- Two of these, hinged together, lead cables behind a pull-out rack tray.
- End pins: 95 mm apart with the tray shut, 602 mm fully out. The rack's pin stands 14.5 mm further sideways than the tray's, away from the elbow. The two links must never come into line.
- Shut, the elbow may reach 370 mm sideways from the tray's pin.
- Datum for height: the support that each link hangs on. A second support below has its top face 27 mm lower and its underside up to 30 mm lower.
- Supports are up to 20 mm wide and reach 6 mm past the pin, with 5 mm corner radii. Only the tray's lower one is larger: a strip of its floor, which reaches 11 mm past the pin and runs on to both sides.
- Pins: 4 mm, headed. The end pins' cross hole begins 32.3 mm below the head; the elbow pin's clip groove begins 28.3 mm below it.
- At the elbow, one link hangs 2 mm higher than the other.
- Cables: one of 8 mm and two of 6 mm, about 0.25 kg, to be tied down.
- 6,000 a year, indoors.

The link is a channel, which keeps the cables in and resists sagging. It is 353 mm between pins. Two make 706 mm, so at 602 mm the elbow has opened only to 117°. Shut, it reaches about 343 mm sideways.

I use 1.5 mm S235. Overall height is 26 mm and depth 12 mm, which leaves 23 × 10.5 mm inside for 20 mm of stacked cable. The lower flange ends 24.5 mm below the seat, clear of the second support. At the elbow the 2 mm step lets the 1.5 mm flanges overlap with 0.5 mm between them.

The web stops 12 mm short of each pin, so it swings clear of the supports' rounded corners. The flanges run on to 9 mm wide round eyes.

Five tie slots, 28 mm long, pass through each corner of the channel.

The blank is pierced and cut in a die, bent twice and zinc-plated. The 4.1 mm pin holes are drilled through both flanges after bending, so they line up. The link fits either way up.

CAD program (FreeCAD, mm):

```python
"""Arm link. The pins stand at x = 0 and x = LINK_L; the channel opens to +y.
z = 0 is at half height; the link hangs on the underside of its upper flange, at z = 11.5."""

import FreeCAD as App
import Part
from FreeCAD import Vector

LINK_L, LINK_H, LINK_T, LINK_W, LINK_EYE = 353, 26, 1.5, 12, 9
LINK_BACK = LINK_W - LINK_EYE / 2  # from the pins to the back of the web
LINK_R, WEB_END = 1.2, 12
TIE_L, TIE_W, TIE_H, TIE_R, TIE_PITCH, TIES = 28, 5.5, 3.5, 0.8, 71, 5  # tie slots through both corners
PIN_HOLE = 4.1  # drilled in line after bending

X, Y, Z = Vector(1, 0, 0), Vector(0, 1, 0), Vector(0, 0, 1)


def edges_along(shape, axis):
    return [e for e in shape.Edges if abs(e.tangentAt(e.FirstParameter).dot(axis)) > 0.999]


web_l = LINK_L - 2 * WEB_END
inside = Part.makeBox(
    web_l, LINK_W - LINK_T, LINK_H - 2 * LINK_T,
    Vector(WEB_END, LINK_T - LINK_BACK, LINK_T - LINK_H / 2),
)
inside = inside.makeFillet(LINK_R, [e for e in edges_along(inside, X) if e.CenterOfMass.y < 0])
link = Part.makeBox(web_l, LINK_W, LINK_H, Vector(WEB_END, -LINK_BACK, -LINK_H / 2))
link = link.makeFillet(LINK_R + LINK_T, [e for e in edges_along(link, X) if e.CenterOfMass.y < 0])
link = link.cut(inside)

eye_r = LINK_EYE / 2
flanges = []
for z in (-LINK_H / 2, LINK_H / 2 - LINK_T):
    outline = Part.Wire([
        Part.LineSegment(Vector(0, -eye_r, z), Vector(LINK_L, -eye_r, z)).toShape(),
        Part.Arc(Vector(LINK_L, -eye_r, z), Vector(LINK_L + eye_r, 0, z), Vector(LINK_L, eye_r, z)).toShape(),
        Part.LineSegment(Vector(LINK_L, eye_r, z), Vector(0, eye_r, z)).toShape(),
        Part.Arc(Vector(0, eye_r, z), Vector(-eye_r, 0, z), Vector(0, -eye_r, z)).toShape(),
    ])
    flanges.append(Part.Face(outline).extrude(Vector(0, 0, LINK_T)))
link = link.multiFuse(flanges).removeSplitter()

for x in (0, LINK_L):
    link = link.cut(Part.makeCylinder(PIN_HOLE / 2, 2 * LINK_H, Vector(x, 0, -LINK_H)))

seen_from_above = Part.makeBox(
    TIE_L, 2 * TIE_W, 2 * LINK_H, Vector(-TIE_L / 2, -LINK_BACK - TIE_W, -LINK_H)
)
seen_from_above = seen_from_above.makeFillet(TIE_R, edges_along(seen_from_above, Z))
ties = []
for z in (-LINK_H / 2, LINK_H / 2):
    seen_from_behind = Part.makeBox(
        TIE_L, LINK_W, 2 * TIE_H, Vector(-TIE_L / 2, -LINK_W, z - TIE_H)
    )
    seen_from_behind = seen_from_behind.makeFillet(TIE_R, edges_along(seen_from_behind, Y))
    tie = seen_from_above.common(seen_from_behind)
    for i in range(TIES):
        x = LINK_L / 2 + (i - (TIES - 1) / 2) * TIE_PITCH
        ties.append(tie.translated(Vector(x, 0, 0)))
link = link.cut(ties).removeSplitter()

result = link
Part.show(result)
```
